Where a drone's leg meets its skid we need a connector, 2,000 a year. Datum: the crossing of the two axes, x along the skid, y up the leg.

The skid is a 16 mm tube that runs straight through. The leg is a 25 mm tube, square to it and leaning 25 degrees sideways from vertical, whose end lies at y = 2 and is notched to straddle the skid. Both have 0.7 mm walls. The ground is 12.5 mm below the skid's axis, and nothing of the connector, screw heads included, may touch it.

A landing on the skid's tip pushes up with 75 N at x = 159, which makes 12 N m between skid and leg. Either tube must be replaceable with a hex key and a small spanner. Expect wet grass, grit and cold mornings.

Two thin tubes have to be gripped all round, and either must come out again. I mould one piece of PA6-GF30 and slit it from the leg's mouth down into the skid's seat, so the same four M2.5 screws close it on both tubes. Two separate clamps would need more pieces.

All four lugs sit above the skid, at y = 12.5 and 29, away from the ground. The wall is 1.5 mm, with a 0.7 mm bead at each mouth; the skid's bead reaches 10.2 mm from its axis, 2.3 clear of the ground. Webs tie the lugs together on each side.

The leg's seat is 34 mm deep. Spread over it, 12 N m makes a couple of roughly 520 N, which needs contact over the full depth. Slides form both seats with draft, so the leg's is bored and the skid's reamed afterwards. The grip is to be tested with a tip landing.

CAD program (build123d, mm):

```python
"""Tee. Wraps the skid and closes on the leg; four screws across the slit clamp both."""

from build123d import *

DRAFT = 1
SCREW_HOLE = 2.7
LUG_D, LUG_H = 6.4, 4.2  # clamp lugs; the height counts from the split
LEAD_IN = 0.4
BORING_STOCK = (0.08, 0.45)  # a moulded tube seat tapers by this much a side until it is bored
TUBE_D = 25
TUBE_R = TUBE_D / 2
SKID_D = 16
LEG_START = 2
TEE_WALL, TEE_HEIGHT, TEE_HALF, TEE_BEAD = 1.5, 36, 29, 0.7
TEE_LUGS = [(17, 29), (18, 12.5)]
TEE_SLIT = (0.9, 1.6)  # its width at the skid and at the leg's mouth


def both_sides(points):
    """The points and their images across x = 0."""
    return [(s * p[0], *p[1:]) for p in points for s in ((1, -1) if p[0] else (1,))]


def closed_across_x(half):
    """A closed outline from its half on +x."""
    return [*half, *[(-x, y) for x, y in reversed(half) if x]]


def closed_across_y(half):
    """A closed outline from its half on +y."""
    return [*half, *[(x, -y) for x, y in reversed(half) if y]]


def rounded(face, radius):
    """The face with its sharp corners rounded."""
    turning = [v for v in face.vertices() if len({round(abs(e.tangent_at(v.center()).dot(Vector(0.6, 0.8))), 4) for e in face.edges() if e.distance_to(v) < 1e-6}) > 1]
    return face.fillet_2d(radius, turning)


def outline(points, radius=0):
    """A face through the points, counter-clockwise, with its corners rounded."""
    area = sum(a[0] * b[1] - b[0] * a[1] for a, b in zip(points, [*points[1:], points[0]]))
    face = Face(Wire.make_polygon(points if area > 0 else points[::-1]))
    return rounded(face, radius) if radius else face


def tee_leg_seat(finished=True):
    """The seat of the leg, along y, and the hollow under its shoulder."""
    front, back = (0, 0) if finished else BORING_STOCK
    section = [(0, -5), (5, -5), (TUBE_R - 1.2, LEG_START), (TUBE_R - back, LEG_START), (TUBE_R - front, TEE_HEIGHT - LEAD_IN - front),
               (TUBE_R + LEAD_IN + 1, TEE_HEIGHT + 1), (0, TEE_HEIGHT + 1)]
    return Solid.revolve(outline(section), 360, Axis.Y)


def tee_skid_seat(finished=True):
    """The seat of the skid, along x."""
    front, back = (0, 0) if finished else BORING_STOCK
    r = SKID_D / 2
    mouth = [(TEE_HALF + 1, 0), (TEE_HALF + 1, r + LEAD_IN + 1), (TEE_HALF - LEAD_IN - front, r - front)]
    return Solid.revolve(outline(closed_across_x(mouth if finished else [*mouth, (0, r - back)])), 360, Axis.X)


def tee_slit():
    """Opens the tee from the leg's mouth down into the skid's seat."""
    side = outline(closed_across_y([(0, TEE_SLIT[0] / 2), (TEE_HEIGHT + 1, TEE_SLIT[1] / 2)]))
    return Solid.extrude(Plane.YZ.offset(-TEE_HALF - 2) * side, (2 * TEE_HALF + 4, 0, 0))


finished = True

leg_r, skid_r = TUBE_R + TEE_WALL, SKID_D / 2 + TEE_WALL
with BuildPart() as tee:
    with BuildSketch():
        add(outline([(0, -7.5), (6.5, -7.5), (leg_r, 1), (leg_r, TEE_HEIGHT - 3), (leg_r + TEE_BEAD, TEE_HEIGHT - 2.2), (leg_r + TEE_BEAD, TEE_HEIGHT), (0, TEE_HEIGHT)]))
    revolve(axis=Axis.Y)
    with BuildSketch():
        add(outline(closed_across_x([(TEE_HALF, 0), (TEE_HALF, skid_r + TEE_BEAD), (TEE_HALF - 2.2, skid_r + TEE_BEAD), (TEE_HALF - 3, skid_r)])))
    revolve(axis=Axis.X)
    with BuildSketch():
        for x, y in both_sides(TEE_LUGS):
            SlotCenterPoint((x * 0.85, y), (x, y), LUG_D)
    extrude(amount=LUG_H, both=True, taper=DRAFT)
    with BuildSketch():
        add(outline(closed_across_x([(TEE_LUGS[1][0] - 1, 5), (TEE_LUGS[1][0] - 1, TEE_LUGS[1][1]), (TEE_LUGS[0][0] - 1.5, TEE_LUGS[0][1])])))
    extrude(amount=TEE_WALL + TEE_SLIT[0] / 2, both=True, taper=DRAFT)
    for room in (tee_leg_seat(finished), tee_skid_seat(finished), tee_slit()):
        add(room, mode=Mode.SUBTRACT)
    with Locations(*both_sides(TEE_LUGS)):
        Cylinder(SCREW_HOLE / 2, 2 * LUG_H, mode=Mode.SUBTRACT)

result = tee.part
```
